- Closes the battery bay under a toy quadcopter, carries the cell, and plugs it in as it is pushed home. 150,000 a year.
- Datum: craft centre at the bay's mouth, z up.
- Bay: x ±10.6, y −12.4 to 26.4, corners R2, roof z 11.1.
- Cell with protection board: at most 20.5 x 38 x 12 mm; wants 1 mm to swell, and air. The pouch itself is 20 x 36 mm; the board sits on its front end, 4 mm above its foot.
- Plug: body 6.2 x 3.4 mm, centred at (0, −15.2), foot at z 5.2 when mated; two 1.2 mm leads come from the cell. The pocket round it leaves 1.15 mm at the plug's sides and front. Behind it a partition, y −13.3 to −12.4, hangs from the bay's roof to z 4.6; the leads pass under it.
- Frame's screw holes at (0, −20) and (0, 28.3): 1.9 mm clear to z 3.6, then 1.35 mm pilot to z 7.7.
- Toy rules: opened only with a tool, and no loose screws.
- Hard landing: 10 N down from the cell.
- Table at z −15.

The cell plus its swelling needs 13 mm and the bay gives 11.1, so the door is a tray with a well whose floor lies at z −1.9. I mould it in ABS with 0.9 mm walls.

A tower round the plug rises to z 7.8 and enters its pocket before the pins meet, so the plug cannot go in crooked or the wrong way round. The plug stands on two 1 mm ledges, with the leads passing between them. It is glued there, so that it leaves its socket with the door.

The screws are 1.7 mm with a neck of 1.2 mm. Their thread forms its way through a 1.45 mm eye once; after that the neck turns freely and the screw stays with the door. Twin keels guard each head and run on as a fingertip tab. The rear head, 3 mm across, reaches y 26.8, and a full 0.9 mm wall round the well would end just there and leave it no gap. So its recess starts at y 26.6, which gives the head 0.2 mm and leaves 0.7 mm of wall there.

Under 10 N the tray bends between screws 48 mm apart. At mid-length that is about 76 N mm on 3.6 mm³, or 21 MPa, about half of ABS's yield. This allows for the fourteen air slots in the floor.

The model, in CadQuery:

```python
"""Battery door. A tray that carries the cell and its plug: pushed into the bay, it mates the plug with the board's socket."""

import math
import cadquery as cq

WALL = 0.9
PLAY = 0.1
BELLY_LOW = 15.0
BAY_WIDTH, BAY_FRONT, BAY_REAR, BAY_ROOF, BAY_CORNER = 21.2, -12.4, 26.4, 26.1, 2.0  # for a pack of 20.5 x 38 at most
CELL_SIZE = (20, 36, 12)
CELL_EDGE = 1.5
CELL_Y, CELL_SWELL = 7.5, 1.0
CELL_LOW = BAY_ROOF - CELL_SWELL - CELL_SIZE[2]
PLUG_Y, PLUG_LEDGE, TOWER_PLAY = -15.2, 1.0, 0.15
DOOR_SCREWS = [(0, -20.0), (0, 28.3)]
DOOR_KEEL, DOOR_TAB = 5.0, 2.5
CAPTIVE_EYE = 1.45
BOARD_LOW = 29.0
BATTERY_SOCKET = (3.4, 6.2, 6.0)
BATTERY_PLUG = 2.8
PLUG_LOW = BOARD_LOW - BATTERY_SOCKET[2] - BATTERY_PLUG


def prism(outline, start, end, taper=0, edge=0):
    """An outline at height start, drawn to height end; it narrows by taper, and its far edge is rounded."""
    part = cq.Workplane("XY", origin=(0, 0, start)).placeSketch(outline).extrude(end - start, taper=taper)
    if edge:
        part = part.faces(">Z" if end > start else "<Z").edges().fillet(edge)
    return part


def box(x0, x1, y0, y1, corner=0, corners=None):
    sketch = cq.Sketch().push([((x0 + x1) / 2, (y0 + y1) / 2)]).rect(x1 - x0, y1 - y0).reset()
    if corner:
        sketch = sketch.vertices(corners).fillet(corner).reset()
    return sketch


def oval(start, end, width):
    """A slot along y, between the centres of its round ends."""
    middle = (start[0], (start[1] + end[1]) / 2)
    return cq.Sketch().push([middle]).slot(abs(end[1] - start[1]), width, angle=90).reset()


def bay_outline(grow=0):
    return box(-BAY_WIDTH / 2 - grow, BAY_WIDTH / 2 + grow, BAY_FRONT - grow, BAY_REAR + grow, BAY_CORNER + grow)


def tower_outline(grow=0):
    """Round the battery's plug, which stands on the door; open toward the cell."""
    half, depth = BATTERY_SOCKET[1] / 2 + WALL + PLAY + grow, BATTERY_SOCKET[0] / 2
    return box(-half, half, PLUG_Y - depth - WALL - PLAY - grow, PLUG_Y + depth + grow, WALL + grow, "<Y")


def well_outline(grow=0):
    half, length = CELL_SIZE[0] / 2 + 0.4 + grow, CELL_SIZE[1] / 2 + 0.4 + grow
    return box(-half, half, CELL_Y - length, CELL_Y + length, BAY_CORNER + grow)


def cell_well():
    return prism(well_outline(), 0, CELL_LOW - BELLY_LOW, 1, CELL_EDGE - 0.6)


deep = CELL_LOW - BELLY_LOW
ends = [(x, y + math.copysign(DOOR_TAB, y)) for x, y in DOOR_SCREWS]
seat = box(
    -BATTERY_SOCKET[1] / 2 - PLAY / 4,
    BATTERY_SOCKET[1] / 2 + PLAY / 4,
    PLUG_Y - BATTERY_SOCKET[0] / 2 - PLAY / 4,
    PLUG_Y + BATTERY_SOCKET[0],
)
lead_way = box(-BATTERY_SOCKET[1] / 2 + PLUG_LEDGE, BATTERY_SOCKET[1] / 2 - PLUG_LEDGE, PLUG_Y - BATTERY_SOCKET[0] / 2, BAY_FRONT)

# bay and, at its front, the pocket that guides the door's tower
part = prism(bay_outline(WALL), 0, -WALL).union(prism(tower_outline(TOWER_PLAY + WALL), 0, -WALL))
part = part.union(prism(well_outline(WALL), -WALL, deep - WALL, 1, CELL_EDGE + 0.3))
# a twin keel guards each screw's head, and runs on as a tab for a fingertip
part = part.union(prism(oval(*ends, DOOR_KEEL), 0, deep - WALL + PLAY))
# the rear recess cuts 0.2 into the well's wall, to clear the screw's head
for end, root in zip(ends, (BAY_FRONT - 1, DOOR_SCREWS[1][1] - PLAY)):
    part = part.cut(prism(oval((0, root), end, DOOR_KEEL - 2 * WALL), -WALL, deep - WALL))
part = part.cut(cell_well())
# the plug stands on two ledges in the tower, which enters its pocket before the pins meet
part = part.union(prism(tower_outline(), 0, PLUG_LOW + BATTERY_PLUG - BELLY_LOW - 2 * PLAY, 0.5))
part = part.cut(prism(seat, PLUG_LOW - BELLY_LOW, BAY_ROOF))
part = part.cut(prism(lead_way, PLUG_LOW - BELLY_LOW, 0, 0.5))
part = part.cut(cq.Workplane("XY").pushPoints(DOOR_SCREWS).circle(CAPTIVE_EYE / 2).extrude(deep - 2 * WALL))
# air slots under the cell
part = part.cut(
    cq.Workplane("XY", origin=(0, CELL_Y, 0))
    .rarray(11, 5, 2, 7)
    .slot2D(6.0, 2.8)
    .extrude(deep - 2 * WALL)
)

result = part
```
